A robot's wrist turns in a fork. The left ear holds the reducer that locates it; the right ear needs only a support bearing, and this part holds it.

Measured outward from the fork's middle:
- The ear is bored 63 mm from 47 to 55, with six M4 threads on a 71 circle in its outer face at 55.
- The bearing, 30 × 42 × 7, sits at 47 to 54 on the wrist's hub, tight on its inner ring. It must be free to shift about 1 mm lengthwise, so that heat and tolerances don't load it.
- The hub ends at 55, 30 mm across. A drive shaft with a 13 mm collar goes on outward to a pulley.
- The belt's inner edge runs at 63.5. Its two strands leave the pulley toward one of the six threads and pass about 13 mm to each side of that thread's centre.

Radial load is about 200 N, with jerks to 600 N. 300 a year, under a sealed cover.

A plain flanged ring does this, turned from 6061-T6 bar. With 600 N on a 42 × 7 mm seat the pressure is only 2 MPa, so aluminium is enough.

The spigot fills the ear's 63 mm bore over its full 8 mm, with 0.04 mm of play. That keeps the bearing in line with the reducer opposite. The bearing's bore is 42 mm and 8.5 deep, so the 7 mm bearing has 1.5 mm of free length outward. The bore is finished to H7, 42.000 to 42.025 mm, so that the outer ring can slide.

A lip with a 39 mm hole closes the outer end. It stops the bearing from walking out and clears the 30 mm hub. The flange is 79 across and 5 thick, with six 4.5 mm holes on the 71 circle. It ends at 60, or 3.5 mm before the belt. The M4 cap heads are 4 mm high and reach 64, 0.5 mm past the belt's edge, but they clear it sideways: the nearest head, 7 mm across, sits between the two strands with about 9 mm to each.

The model, in build123d:

```python
"""Bearing carrier."""

import math
from collections import namedtuple
from build123d import *

LEAD = 0.5
PLAY = 0.04
CLEARANCE = {3: 3.4, 4: 4.5, 5: 5.5, 6: 6.6, 8: 9, 10: 11, 16: 18}
PIN_TRAVEL = 1
Cut = namedtuple("Cut", "kind face spots size depth cast", defaults=[0])
Turned = namedtuple("Turned", "z outside inside grooves", defaults=[(), ()])  # steps are (diameter, length) from z upward
Wave = namedtuple("Wave", "housing output generator flange_z flange_t holes screw taps tap tap_depth dowel")


def face(way, x=0, y=0, z=0):
    """The plane through a point that looks that way."""
    normal = Vector(*[(way[1] == axis) * int(way[0] + "1") for axis in "XYZ"])
    return Plane((x, y, z), x_dir=(0, 1, 0) if way[1] == "X" else (1, 0, 0), z_dir=normal)


def polar(radius, angle):
    return radius * math.cos(math.radians(angle)), radius * math.sin(math.radians(angle))


def ring(circle, count, start=0):
    return [polar(circle / 2, start + 360 * k / count) for k in range(count)]


def corners(width, height, x=0, y=0):
    return [(x + a * width / 2, y + b * height / 2) for a, b in ((1, 1), (-1, 1), (-1, -1), (1, -1))]


J5_REDUCER = Wave(Turned(-7, [(79, 7), (63 - PLAY, 22)], [(18, 1), (24, 5), (46, 13.5), (38.1, 9.5)]),
                  Turned(-0.5, [(45.6, 12.5), (38, 14)], [(44, 10.5), (19, 5), (14, 1), (0, 10)]),
                  Turned(-14.3, [(10, 6.8), (15, 6.5), (17, 1), (43.8, 7), (12, 3), (10, 5)]), -7, 7, ring(71, 6), 4, ring(27, 6), 5, 9, [polar(13.5, 30)])


def outward(plane, spot):
    """At a spot, with x pointing away from the plane's origin."""
    return Plane(plane.location * Pos(*spot) * Rot(0, 0, math.degrees(math.atan2(spot[1], spot[0]))))


SIDE_Y = 55
FORK_HALF = 47
BEARING_CARRIER = Turned(FORK_HALF, [(63 - PLAY, SIDE_Y - FORK_HALF), (79, 5)], [(42, 7 + 1.5), (39, 4.5)])  # its bearing floats
BEARING_CARRIER_CUTS = [Cut("drill", face("+Z", z=SIDE_Y + 5), J5_REDUCER.holes, CLEARANCE[4], 5)]
DOWN = (Align.CENTER, Align.CENTER, Align.MAX)


def outline(plane, points):
    """A closed sketch through points; a third number rounds that corner."""
    area = sum(a[0] * b[1] - a[1] * b[0] for a, b in zip(points, [*points[1:], points[0]]))
    with BuildSketch() as sketch:
        Polygon(*[point[:2] for point in points][::1 if area > 0 else -1], align=None)
        for point in points:
            if len(point) > 2:
                fillet(sketch.vertices().sort_by_distance((*point[:2], 0))[0], point[2])
    return plane * sketch.sketch


def rounded(plane, width, height, radius, x=0, y=0):
    return outline(plane, [(*corner, radius) for corner in corners(width, height, x, y)])


def stadium(plane, start, end, radius):
    with BuildSketch(plane) as sketch, Locations(((start + end) / 2, 0)):
        SlotCenterToCenter(end - start, 2 * radius)
    return sketch.sketch


def spin(points, plane=Plane.XY, mode=Mode.ADD):
    """Revolves a half section of (radius, height) about the plane's normal."""
    return revolve(outline(Plane(plane.origin, plane.x_dir, -plane.y_dir), points), Axis(plane.origin, plane.z_dir), mode=mode)


def contour(steps, z, inward=False, edge=LEAD):
    """The (radius, z) line of a row of steps, with each outside corner chamfered."""
    line, way = [], 1 if inward else -1
    for k, (d, length) in enumerate(steps):
        near = [steps[n][0] if 0 <= n < len(steps) else d + 20 * way for n in (k - 1, k + 1)]
        low, high = [min(edge, length / 5) if d and (other - d) * way > 3 * edge else 0 for other in near]
        line += [(d / 2 + way * low, z)] * bool(low) + [(d / 2, z + low), (d / 2, z + length - high)] + [(d / 2 + way * high, z + length)] * bool(high)
        z += length
    return line


def height(piece):
    return sum(length for _, length in piece.outside)


def turn(piece):
    """The body of a turned piece, from its steps."""
    inside = contour(piece.inside or [(0, height(piece))], piece.z, inward=True)
    spin(contour(piece.outside, piece.z) + inside[::-1])
    widest = max(d for d, _ in piece.outside)
    for d, z, width in piece.grooves:
        spin([(d / 2, z), (widest, z), (widest, z + width), (d / 2, z + width)], mode=Mode.SUBTRACT)


def machine(cuts):
    """Faces, pockets, seats and holes."""
    for cut in cuts:
        if cut.kind in ("flat", "pocket"):
            extrude(rounded(cut.face, *cut.size, 6 if cut.kind == "pocket" else 0.5, *cut.spots[0]), -cut.depth, mode=Mode.SUBTRACT)
        elif cut.kind == "notch":  # open toward the angle that each spot gives
            for x, y, angle in cut.spots:
                extrude(stadium(Plane(cut.face.location * Pos(x, y) * Rot(0, 0, angle)), 0, 2 * cut.size, cut.size / 2), -cut.depth, mode=Mode.SUBTRACT)
        elif cut.kind == "slot":
            for spot in cut.spots:
                extrude(stadium(outward(cut.face, spot), -PIN_TRAVEL / 2, PIN_TRAVEL / 2, cut.size / 2), -cut.depth, mode=Mode.SUBTRACT)
        elif cut.kind == "back face":
            spin([(cut.cast / 2, 0), (cut.size / 2, 0), (cut.size / 2, -cut.depth), (cut.cast / 2, -cut.depth)], cut.face, Mode.SUBTRACT)
        elif cut.kind == "seat":
            r = cut.size / 2
            spin([(0, 0), (r + LEAD, 0), (r, -LEAD), (r, -cut.depth), (0, -cut.depth)], cut.face, Mode.SUBTRACT)
        else:
            with Locations(cut.face), Locations(*cut.spots):
                Cylinder(cut.size / 2, cut.depth, align=DOWN, mode=Mode.SUBTRACT)


with BuildPart() as carrier:
    turn(BEARING_CARRIER)
    machine(BEARING_CARRIER_CUTS)

result = carrier.part
```
